- End wall of a wheeled pump cabinet, 230 wide and 275 high, through which all services pass. 1,000 a year.
- Places are y/z from the cabinet's middle at the floor; depth is from the outer face.
- Base, 225.2 wide: M6 each side at depth/z 12/49 and 35/32.5.
- Covers start at depth 24.4 from z 60 up, and at 45.4 below z 39; their edge slants between.
- Roof ledge, depth 13: M8 lifting eyes at y -65 and 85, M4 at -30 and 50.
- Through the wall: duct, bore 29, -72/246; gauge, M16, -55/180.5; regulator, 28 across, -55/135; water, M16, -60/76 and -25/76; nitrogen, M12, -85/63; breaker, 53 x 31, 8/232; power, 32 across, 76/235; signals, 27.5 x 10.7, 70/134.
- Exhaust, 40 across, 10/44, swaying on rubber mounts.
- Oil sight glass behind 40/110, to be read from outside.
- Inside: mains filter, M4, -16/168 and 64/168; splash guard, M4, -12/133.5 and 101/133.5; water flow sensor, M3, 19/88 and 45/88; earth studs, M4, 80/175, -90/185 and 72/42.
- Outside: earth bonding screw, M4, -104/102.

Some thirty openings in one wall suit laser cutting, and folding then makes the wall stiff without a separate skeleton. The part is a pan of 2 mm DC01 with flanges 24 deep at the top and both sides, which end 0.4 short of the covers.

- **Gussets:** low down the side flanges reach 45 deep, to take a second bolt 28 from the first. On one bolt a side the wall could hinge.
- **Exhaust:** an opening of 46 leaves 3 all round for sway. Its circle would reach down to z 21, below the wall's edge at 24, so it is an arch open at the bottom.
- **Sight slot:** 20 x 8, upright in front of the oil glass and too narrow for a finger.
- **Service holes:** 0.5 over the threads of gauge, water and nitrogen and over the regulator's neck; the breaker's opening has 0.5 a side.
- **Top flange:** it has clearance holes only, as 2 mm would give an M8 thread just 1.6 pitches. The ledge below holds the threads.

The part in build123d (millimetres):

```python
"""Utility frame."""

from build123d import *

DOWN = (Align.CENTER, Align.CENTER, Align.MAX)
SIDES = (-1, 1)
CLEAR = {3: 3.4, 4: 4.5, 5: 5.5, 6: 6.6, 8: 9}
CLINCH_HOLE = 5.4
BULKHEAD = 16  # M16 x 1
LENGTH, HEIGHT = 450, 275
WIDTH = 230
FRAME_T, FRAME_R, FRAME_W, FRAME_Z = 2, 1.5, 24, 24
GUSSET_W, GUSSET_LOW, GUSSET_HIGH = 45, 39, 60
CORNER_BOLT = (12, 49)
GUSSET_BOLT = (35, 32.5)
END_X, INNER_Y, INNER_Z = LENGTH / 2, WIDTH / 2 - FRAME_T, HEIGHT - FRAME_T
COVER_TOP_SCREW = 40  # from the pump's middle line
LIFT_X, LIFT_Y = 212, 75  # M8 for four eye bolts
FLANGE_SCREWS = ((8, LIFT_Y), (4, COVER_TOP_SCREW))  # through the top flange into the roof ledge
DUCT_AT = (-72, 246)
NECK_D = 32
DUCT_WALL = 1.5
DUCT_SCREWS = [(s * 32, v) for s in SIDES for v in (17, -25)]
GAUGE_AT = (-55, 180.5)
REGULATOR_AT = (-55, 135)
BONNET_D = 28
WATER_IN_AT = (-60, 76)
WATER_OUT_AT = (-25, 76)
GAS_IN_AT = (-85, 63)
GAS_IN_THREAD = 12
BOND_AT = (-104, 102)
BREAKER_AT = (8, 232)
BREAKER_SCREWS = (38, 52)
MAINS_AT = (76, 235)
MAINS_SCREWS = 31.75
SIGNAL_AT = (70, 134)
SIGNAL_SCREWS = 33.3
SIGNAL_CUT_OUT = (28.8, 11.4)
FILTER_AT = (24, 168)
FILTER_HOLES = 80
SIGHT_SLOT = (20, 8)  # in line with the oil's sight glass, and too narrow for a finger
LOW_STUD = (72, 42)
EARTH_STUDS = [(80, 175), (-90, 185), LOW_STUD]  # for the mains' earth, the cold plate and the base
SPLASH_SCREWS = [(y, 133.5) for y in (-12, 101)]
PUMP_Y = 10
PUMP_Z = 132
SIGHT_AT = (-30, -22)
EXHAUST_Z = 44
SILENCER_D = 40
METER_INLET_Y = 89
METER_SCREWS = 26
METER_SCREW_RISE = 12
METER_Y = (METER_INLET_Y + WATER_OUT_AT[0]) / 2


def outline(points, plane=Plane.XY):
    """A polygon; a third number rounds that corner."""
    with BuildSketch(plane) as sketch:
        with BuildLine():
            Polyline([p[:2] for p in points], close=True)
        make_face()
        for p in points:
            if len(p) == 3:
                fillet(sketch.vertices().sort_by_distance((p[0], p[1], 0))[0], p[2])
    return sketch.sketch


def pad(points, plane, amount, mode=Mode.ADD, both=False):
    extrude(outline(points, plane), amount, dir=plane.z_dir, both=both, mode=mode)


def drill(d, depth, plane, places=((0, 0),)):
    """Holes that go into the face on that plane."""
    with Locations(plane), Locations(*places):
        Cylinder(d / 2, depth, align=DOWN, mode=Mode.SUBTRACT)


def grid(across, high, centre=(0, 0)):
    """Four places round a centre; two if high is 0."""
    return [(centre[0] + s * across / 2, centre[1] + t * high / 2) for s in SIDES for t in (SIDES if high else (0,))]


RECEPTACLE_HOLES = grid(MAINS_SCREWS, MAINS_SCREWS, MAINS_AT)
FILTER_SCREWS = grid(FILTER_HOLES, 0, FILTER_AT)


def end_frame(bolts, middle):
    """A folded pan whose outer face is at x = 0, with its flanges toward +x. middle: the y of the pump's middle line."""
    bend, half = FRAME_R + FRAME_T, WIDTH / 2
    with BuildPart() as part:
        pad([(FRAME_W, -half), (0, -half, bend), (0, half, bend), (FRAME_W, half), (FRAME_W, INNER_Y), (FRAME_T, INNER_Y, FRAME_R),
             (FRAME_T, -INNER_Y, FRAME_R), (FRAME_W, -INNER_Y)], Plane.XY.offset(FRAME_Z), HEIGHT - bend - FRAME_Z)
        pad([(0, FRAME_Z), (0, HEIGHT, bend), (FRAME_W, HEIGHT), (FRAME_W, INNER_Z), (FRAME_T, INNER_Z, FRAME_R), (FRAME_T, FRAME_Z)],
            Plane.XZ, half - bend - 0.5, both=True)
        for start in (INNER_Y, -half):
            pad([(bend, FRAME_Z), (GUSSET_W, FRAME_Z), (GUSSET_W, GUSSET_LOW), (FRAME_W, GUSSET_HIGH), (FRAME_W, HEIGHT, 1), (bend, HEIGHT)],
                Plane.XZ.offset(start), FRAME_T)
        drill(CLEAR[6], WIDTH, Plane.XZ.offset(half), bolts)
        for d, y in FLANGE_SCREWS:
            drill(CLEAR[d], FRAME_T, Plane.XY.offset(HEIGHT), [(END_X - LIFT_X, middle + s * y) for s in SIDES])
    return part.part


with BuildPart() as part:
    add(end_frame([CORNER_BOLT, GUSSET_BOLT], PUMP_Y))
    with BuildSketch(Plane.YZ):
        for d, places in (
                (NECK_D - 2 * DUCT_WALL, [DUCT_AT]),
                (CLINCH_HOLE, [BOND_AT] + [(DUCT_AT[0] + u, DUCT_AT[1] + v) for u, v in DUCT_SCREWS]),
                (BULKHEAD + 0.5, [GAUGE_AT, WATER_IN_AT, WATER_OUT_AT]),
                (BONNET_D + 0.5, [REGULATOR_AT]),
                (GAS_IN_THREAD + 0.5, [GAS_IN_AT]),
                (33, [MAINS_AT]),
                (4, EARTH_STUDS + FILTER_SCREWS),
                (CLEAR[4], SPLASH_SCREWS),
                (CLEAR[3], RECEPTACLE_HOLES),
                (CLEAR[3], grid(*BREAKER_SCREWS, BREAKER_AT) + grid(METER_SCREWS, 0, (METER_Y, WATER_OUT_AT[1] + METER_SCREW_RISE)))):
            with Locations(*places):
                Circle(d / 2)
        with Locations(BREAKER_AT):
            RectangleRounded(54, 32, 1)
        with Locations(SIGNAL_AT):  # D-sub 15
            RectangleRounded(*SIGNAL_CUT_OUT, 2)
            SlotCenterToCenter(SIGNAL_SCREWS, 3.2)
        with Locations((PUMP_Y - SIGHT_AT[0], PUMP_Z + SIGHT_AT[1])):
            SlotOverall(*SIGHT_SLOT, rotation=90)
        with Locations((PUMP_Y, FRAME_Z)):  # arch over the exhaust
            SlotCenterToCenter(2 * (EXHAUST_Z - FRAME_Z), SILENCER_D + 6, rotation=90)
    extrude(amount=FRAME_T, mode=Mode.SUBTRACT)

result = part.part
```
